This is the frame of a wafer box's removable door, 100,000 a year, washed, -40 to 60 °C. From the centre of its outer face: outline 365 x 307 mm, corners R22, sealing ledge 21 mm behind. The right half, repeated by a half turn, holds a cam at (129, 0), 70 mm across with a 23.6 mm bore and, on two spring fingers, detent noses 76.2 mm across, turned 90° with 1.7 N m. It shoots two 44 mm arms 8 mm up and down, 13.4 mm deep; their bolts, on 3 mm pins 52 mm long, tilt by 3° and leave through the edge. A flush 2.5 mm cover has 4.2 mm posts at (78, ±18), a 15.7 mm one at (70, -105) under a round ear 57 mm across and 1.3 mm thick, and 12 mm clips at x 62 and 92 on both ends and y 0 and ±118 on the side. A 19.8 mm breather sits at (70, 105). Inside, a wafer spring 92.6 x 262 mm, with 3 mm holes and slots at x ±40.5 and y -89.6, 10.4 and 90.4, pushes outward with 100 N; a gasket with a 3.6 mm root runs round. The box's rim has centring pads 0.15 mm outside the outline, at x ±47 on both ends and y ±84 on both sides, and at (0, 153.5), the bottom, a key rib 6 mm wide that starts 3.5 mm behind the outer face and reaches 1.2 mm inside the outline.

The frame must stay flat under 100 N in its middle and house two latches in little depth. Clear PC is injection moulded, 19 mm deep, with 2.5 mm skins and ribs of 1.6 mm.

Under the latches the floor lies on the inner side, so the mechanism drops in from outside, beyond the seal. Between x ±46 it steps out to the face and leaves a channel for the spring. These steps work as deep beams. A ladder of ribs stiffens the channel's floor and stops the spring in a shock. I still expect about 1.2 mm of bow, to be tested.

Each cam turns on a 23 mm boss. Ribs guide the arms, and their ends carry the lower halves of the bolts' bearings, with ramps that tilt the bolts. Four slides pierce the edge wall for bolts and clips.

The gasket's groove is 3 mm wide and deep, so it squeezes the root. Pads 1.8 mm high stop the door on the ledge. Tapered ribs on the edge centre it.

The part in CadQuery (millimetres):

```python
"""Door chassis. Origin in the middle of the door's outer face, z outward; the door's top edge is at -y."""

import math
import cadquery as cq

DRAFT = 0.6
SLOPE = math.tan(math.radians(DRAFT))
PLAY, CRUSH = 0.25, 0.1  # clearance of sliding pieces; interference on each rib of a pressed post
DATUM_Y = 166.5  # plane of the feet of the load port's pins
SLOTS, PITCH, WAFER_T = 25, 10, 0.775
FIRST_Y = DATUM_Y - 44  # underside of the first wafer
LIFT = 1.7
HELD_Y = FIRST_Y - LIFT - WAFER_T / 2 - PITCH * (SLOTS - 1) / 2  # middle of the clamped stack
DOOR_W, DOOR_H, DOOR_R, DOOR_T = 365, 307, 22, 19
KEY_X = 129
PIN_X = 70
PIN_Y = 105
PIN_BOSS = 15.5
EAR_T = 1.3
CENTRING_Y = 84
SKIN, RIB = 2.5, 1.6
FLOOR, RIB_TOP = SKIN - DOOR_T, -SKIN - 0.1
EDGE, ROOM, GROOVE, GROOVE_DEPTH = 3.7, 6.1, (6.4, 9.4), 3  # insets from the door's outline
TRACK_Z, GUIDE_Y = -13.5, 50  # what the arms slide on; where their guides begin
CHANNEL_X, CHANNEL_Y, SUCTION_R, CROSS_RIB_Y = 46, 133, 28, (-66, -42, 42, 66)
LADDER_X, LADDER_Z, RUNG_X, RUNG_PITCH = 14.5, -6.5, 24, 50
CLIP_X = (62, 92)
CLIP_Y = (-118, 0, 118)
CLIP_W = 12
CLIP_Z = -10.5
POSTS = [(78, 18, 4, 4), (78, -18, 4, 4), (PIN_X, -PIN_Y, PIN_BOSS, 12)]  # a cover's pressed posts: x, y, bore, ribs
ARM_W = 44
ARM_T = 3.5
ARM_Z = TRACK_Z + 0.1
ARM_LUGS = (73, 90)
LUG_W = 4
ARM_TOP, GUIDE_X = ARM_Z + ARM_T, ARM_W / 2 + PLAY + 0.1
CAM_T = 3
CAM_Z = ARM_TOP + 0.4
JOURNAL_D = 23
LOCKED_R = 29
OPEN_R = 21
TURN = 90
STROKE = LOCKED_R - OPEN_R
HINGE_Y = 118
HINGE_Z = ARM_Z + ARM_T / 2
BOLT_L, BOLT_PIN, PIN_L, BEARING_Y, BAY_RIB_Y = 42, 3, 4, 102, 96
RIDER, TILT, NOSE, LAND = 26, 3, 2, 0.3  # a bolt's outer pins ride up ramps and tilt it; bevel and raised land at its tip
RIDER_Y, RIDER_RISE = HINGE_Y + RIDER * math.cos(math.radians(TILT)), RIDER * math.sin(math.radians(TILT))
BOLT_TOP = HINGE_Z + (BOLT_L - NOSE) * math.sin(math.radians(TILT)) + ARM_T / 2 + LAND
RING_R = 38.5
RING_ARC = 52
BUMP_R, BUMP_RAMP, BUMP_ANGLE = 35.9, 25, TURN / 2 - 10.5  # a key with 6.5 degrees of play passes the crest, and the ramp draws the cam home
RETAINER_X, RETAINER_RAIL, TABS = 40.5, (9, 4), [(-122, 12), (-45, 30), (45, 30), (122, 12)]  # tabs: y, length
STUD_Y = (-90, 10, 90)
STUD_D = 3
TAB_BEAD = 0.2
VENT_BORE = 19
VENT_HOLE = 8


def door_line(inset):
    """The door's outline, drawn in by inset."""
    return cq.Sketch().rect(DOOR_W - 2 * inset, DOOR_H - 2 * inset).vertices().fillet(DOOR_R - inset)


def plate(inset, z, height):
    """A straight body through the door's outline."""
    return cq.Workplane(origin=(0, 0, z)).placeSketch(door_line(inset)).extrude(height)


def tray(*rows):
    """A body through the door's outline at rows of (inset, z)."""
    rims = [door_line(inset).moved(cq.Location((0, 0, z))) for inset, z in rows]
    return cq.Workplane().placeSketch(*rims).loft(ruled=True)


def drafted(axis, *rows):
    """A drafted block through rectangles: (place along the axis, from and to along each of the other two axes)."""
    def corner(at, u, v):
        return cq.Vector(*{"x": (at, u, v), "y": (u, at, v), "z": (u, v, at)}[axis])

    rims = [
        cq.Wire.makePolygon([corner(at, u0, v0), corner(at, u1, v0), corner(at, u1, v1), corner(at, u0, v1)], close=True)
        for at, u0, u1, v0, v1 in rows
    ]
    return cq.Workplane(obj=cq.Solid.makeLoft(rims, True))


def rib(x0, x1, y0, y1, root, tip):
    """A rib along z; its sizes hold at the tip."""
    lean = abs(tip - root) * SLOPE
    (x0, x1), (y0, y1) = sorted((x0, x1)), sorted((y0, y1))
    return drafted("z", (root, x0 - lean, x1 + lean, y0 - lean, y1 + lean), (tip, x0, x1, y0, y1))


def turned(*points, arc=360):
    """A round feature about z from its section (r, z); an arc starts at +x."""
    return cq.Workplane("XZ").polyline(points).close().revolve(arc, (0, 0, 0), (0, 1, 0))


def boss(inside, outside, root, tip, arc=360):
    """A drafted tube or pin; its radii hold at the tip."""
    lean = abs(tip - root) * SLOPE
    return turned((max(inside - lean, 0), root), (outside + lean, root), (outside, tip), (inside, tip), arc=arc)


def ribbed_post(radius, ribs, root, tip):
    """A post that points down; its corners, at radius, are the ribs that crush in its hole."""
    return (
        cq.Workplane(origin=(0, 0, root))
        .polygon(ribs, 2 * radius)
        .extrude(tip - root, taper=DRAFT)
        .faces("<Z")
        .edges()
        .chamfer(0.4)
    )


def placed(body, places):
    """Copies of a body at points or locations."""
    return cq.Workplane().pushPoints(places).eachpoint(body)


def place(x, y, angle=0):
    return cq.Location((x, y, 0), (0, 0, 1), angle)


def guide_places():
    """Where the door's guide ribs meet the pads in the rim; their x points outward."""
    ends = [place(x, side * DOOR_H / 2, 90 * side) for side in (1, -1) for x in (CHANNEL_X + 1, -CHANNEL_X - 1)]
    return ends + [place(side * DOOR_W / 2, y, 90 - 90 * side) for side in (1, -1) for y in (CENTRING_Y, -CENTRING_Y)]


def clip_places():
    """Where a cover's clips stand on the door's edge wall; their x points outward."""
    ends = [place(x, side * (DOOR_H / 2 - ROOM), 90 * side) for x in CLIP_X for side in (1, -1)]
    return ends + [place(DOOR_W / 2 - ROOM, y) for y in CLIP_Y]


def door_windows():
    """Slots in the door's edge wall for the bolts and the covers' clips; all lie outside the seal."""
    half = cq.Workplane()
    for side in (1, -1):
        half = half.union(drafted("y", *[(side * (DOOR_H / 2 - y), KEY_X - ARM_W / 2 - PLAY, KEY_X + ARM_W / 2 + PLAY, TRACK_Z, BOLT_TOP + 0.2) for y in (ROOM + 0.5, 0)]))
    clip = drafted("x", *[(x, -CLIP_W / 2 - 0.5, CLIP_W / 2 + 0.5, TRACK_Z, CLIP_Z + PLAY) for x in (-0.5, ROOM)])
    half = half.union(placed(clip, clip_places()))
    return half.union(half.rotate((0, 0, 0), (0, 0, 1), 180))


def bearing_cuts(body, way, far):
    """Takes a side bearing's rib back to the track of the bolt's pins, a level and then a ramp: way is 1 for the chassis, -1 for the cover."""
    foot, end, track = HINGE_Y + RIDER - STROKE, DOOR_H / 2 - ROOM, HINGE_Z - way * (BOLT_PIN / 2 + 0.1)
    top = track + RIDER_RISE * (end - foot) / (RIDER_Y - foot)
    for side in (1, -1):
        body = body.cut(drafted("x", *[(x, side * (BEARING_Y - 0.2), side * foot, track, far) for x in (KEY_X - GUIDE_X - 2, KEY_X + GUIDE_X + 2)]))
        body = body.cut(drafted("y", *[(side * y, KEY_X - GUIDE_X - 2, KEY_X + GUIDE_X + 2, z, far) for y, z in ((foot, track), (end, top))]))
    return body


def latch_bay():
    """Ribs and bosses under the right cover."""
    root, edge_x, edge_y = FLOOR - 1, DOOR_W / 2 - ROOM + 1, DOOR_H / 2 - ROOM + 1
    guide, cheek = GUIDE_X, GUIDE_X + PIN_L
    bay = cq.Workplane()
    for y in CROSS_RIB_Y:
        bay = bay.union(rib(CHANNEL_X + 1, KEY_X - guide - (1 if abs(y) > 50 else 0), y - RIB / 2, y + RIB / 2, root, RIB_TOP))
    for side in (1, -1):
        for across in (1, -1):
            bay = bay.union(rib(KEY_X + across * guide, KEY_X + across * (guide + RIB), side * GUIDE_Y, side * edge_y, root, RIB_TOP))
            bay = bay.union(rib(KEY_X + across * 13, KEY_X + across * (13 + RIB), side * 44, side * (edge_y - 3), root, TRACK_Z))
        for y in ARM_LUGS:  # notches in which the arm's lugs run
            bay = bay.cut(rib(KEY_X - cheek, KEY_X + cheek, side * (y - STROKE - LUG_W / 2 - 0.5), side * (y + LUG_W / 2 + 0.5), RIB_TOP, TRACK_Z))
    bay = bearing_cuts(bay, 1, RIB_TOP)
    for side in (1, -1):
        for across in (1, -1):  # the side bearings' cheeks, which guide the ends of the bolt's pins
            bay = bay.union(rib(KEY_X + across * cheek, KEY_X + across * (cheek + RIB), side * (BEARING_Y - RIB - 0.4), side * edge_y, root, RIB_TOP))
            bay = bay.union(rib(KEY_X + across * (guide + 1), KEY_X + across * (cheek + 1), side * (BEARING_Y - RIB - 0.4), side * (BEARING_Y - 0.4), root, RIB_TOP))
        for y in (GUIDE_Y, BAY_RIB_Y):
            bay = bay.union(rib(KEY_X + guide + 1, edge_x, side * y, side * (y + RIB), root, RIB_TOP))
        bay = bay.union(rib(KEY_X - guide - 10, KEY_X - guide - 1, side * GUIDE_Y, side * (GUIDE_Y + RIB), root, RIB_TOP))  # takes the key's force at its stops
        bay = bay.union(rib(CHANNEL_X + 1, KEY_X - cheek - 1, side * (CHANNEL_Y + 2), side * (CHANNEL_Y + 2 + RIB), root, RIB_TOP))  # carries the channel's end wall on toward the bolt
        bay = bay.union(boss(SUCTION_R - RIB, SUCTION_R, root, RIB_TOP).translate((PIN_X, side * PIN_Y, 0)))  # backs the cover under a vacuum cup
    bay = bay.union(rib(CHANNEL_X + 15, CHANNEL_X + 15 + RIB, SUCTION_R - PIN_Y - 2.3, PIN_Y - SUCTION_R + 2.3, root, RIB_TOP))
    bay = bay.union(boss(JOURNAL_D / 2 - RIB, JOURNAL_D / 2, root, CAM_Z - 0.1).translate((KEY_X, 0, 0)))
    ring = boss(RING_R, RING_R + RIB, root, RIB_TOP, arc=2 * RING_ARC)
    for turn in (0, 180):
        bay = bay.union(placed(ring, [place(KEY_X, 0, turn - RING_ARC)]))
    # The cam's fingers click over these at each end of its turn
    height = RING_R + 0.3 - BUMP_R
    half = height / math.tan(math.radians(BUMP_RAMP))
    bump = (
        cq.Workplane(origin=(0, 0, root))
        .polyline([(BUMP_R, 0), (BUMP_R + height, -half), (BUMP_R + height, half)])
        .close()
        .extrude(CAM_Z + CAM_T - root, taper=DRAFT)
    )
    bay = bay.union(placed(bump, [place(KEY_X, 0, turn + side * BUMP_ANGLE) for turn in (0, 180) for side in (1, -1)]))
    for x, y, bore, _ in POSTS:  # sockets for the cover's posts, of the same draft, so that they grip all along
        bay = bay.union(boss(bore / 2, bore / 2 + 1.8, root, RIB_TOP).translate((x, y, 0)))
    return bay.union(boss(VENT_BORE / 2 + 0.1, VENT_BORE / 2 + 2, root, RIB_TOP).translate((PIN_X, PIN_Y, 0)))


bay = latch_bay()
# The guide's taper has centred the door before the retainer meets the wafers
guide = drafted("z", (-SKIN, -EDGE - 1, 0, -1.1, 1.1), (-10, -EDGE - 1, -0.08, -1, 1), (1 - DOOR_T, -EDGE - 1, -3, -0.9, 0.9))

chassis = (
    plate(0, 0, -SKIN)
    .union(tray((EDGE, -SKIN), (EDGE + 0.3, -DOOR_T)))
    .cut(tray((ROOM, 0), (ROOM + 0.15, TRACK_Z)))
    .cut(plate(GROOVE[1] + 2.2, TRACK_Z, FLOOR - TRACK_Z))
    .union(bay)
    .union(bay.rotate((0, 0, 0), (0, 0, 1), 180))
)
# Channel for the retainer, tied to the edge wall
chassis = chassis.union(rib(-CHANNEL_X - SKIN, CHANNEL_X + SKIN, -CHANNEL_Y - SKIN, CHANNEL_Y + SKIN, FLOOR - 1, 0))
for x in (-CHANNEL_X - 1, 0, CHANNEL_X + 1):
    chassis = chassis.union(rib(x - RIB / 2, x + RIB / 2, ROOM - 1 - DOOR_H / 2, DOOR_H / 2 - ROOM + 1, FLOOR - 1, 0))
chassis = chassis.edges().filter(lambda edge: abs(edge.Center().z - FLOOR) < 0.1 and not edge.IsClosed()).fillet(RIB / 2)
chassis = chassis.cut(rib(-CHANNEL_X, CHANNEL_X, -CHANNEL_Y, CHANNEL_Y, -DOOR_T, -SKIN))
studs = [(x, HELD_Y + y) for x in (RETAINER_X, -RETAINER_X) for y in STUD_Y]
chassis = chassis.union(placed(ribbed_post(STUD_D / 2 + 2 * CRUSH, 6, -SKIN, -SKIN - 5), studs))
seat = -SKIN - RETAINER_RAIL[1]
for side in (1, -1):
    for y, length in TABS:  # beads that the retainer's tabs snap behind; they strip from the mould
        rows = ((seat, -0.1), (seat - 0.2, TAB_BEAD - 0.05), (seat - 1, TAB_BEAD - 0.05), (seat - 3, -0.2))
        chassis = chassis.union(drafted("z", *[(z, side * (CHANNEL_X - out), side * (CHANNEL_X + 1), HELD_Y + y - length / 2, HELD_Y + y + length / 2) for z, out in rows]))
    # A ladder of ribs stiffens the channel, and stops the springs in a shock
    chassis = chassis.union(rib(side * LADDER_X - RIB / 2, side * LADDER_X + RIB / 2, -CHANNEL_Y - 1, CHANNEL_Y + 1, -1, LADDER_Z))
for y in range(-2 * RUNG_PITCH, 3 * RUNG_PITCH, RUNG_PITCH):
    chassis = chassis.union(drafted("z", (-SKIN, -RUNG_X, RUNG_X, y - 0.9, y + 0.9), (LADDER_Z, -LADDER_X - 2, LADDER_X + 2, y - RIB / 2, y + RIB / 2)))
for x, y in ((PIN_X, -PIN_Y), (-PIN_X, PIN_Y)):  # beds for the covers' ears
    chassis = chassis.cut(boss(0, SUCTION_R + 0.5 + PLAY, 1, -EAR_T).translate((x, y, 0)))
# Guide ribs; the square rib on the top edge meets the rim's key rib if the door is upside down
chassis = chassis.union(placed(guide, guide_places()))
chassis = chassis.union(rib(-1, 1, 0.2 - DOOR_H / 2, EDGE + 1 - DOOR_H / 2, -SKIN, 2 - DOOR_T))
# Groove for the gasket
chassis = chassis.cut(plate(GROOVE[0], -DOOR_T, GROOVE_DEPTH).cut(plate(GROOVE[1], -DOOR_T, GROOVE_DEPTH)))
# Pads that stop the door on the ledge
pads = (
    cq.Workplane(origin=(0, 0, -DOOR_T))
    .rarray(DOOR_W - 2 * (GROOVE[1] + 2), PIN_Y, 2, 3)
    .rect(2.4, 20)
    .extrude(-1.8)
)
chassis = chassis.union(pads)
vents = (
    cq.Workplane(origin=(0, 0, FLOOR))
    .pushPoints([(PIN_X, PIN_Y), (-PIN_X, -PIN_Y)])
    .circle(VENT_HOLE / 2)
    .extrude(SKIN, both=True)
)
chassis = chassis.cut(vents).cut(door_windows())

result = chassis
```
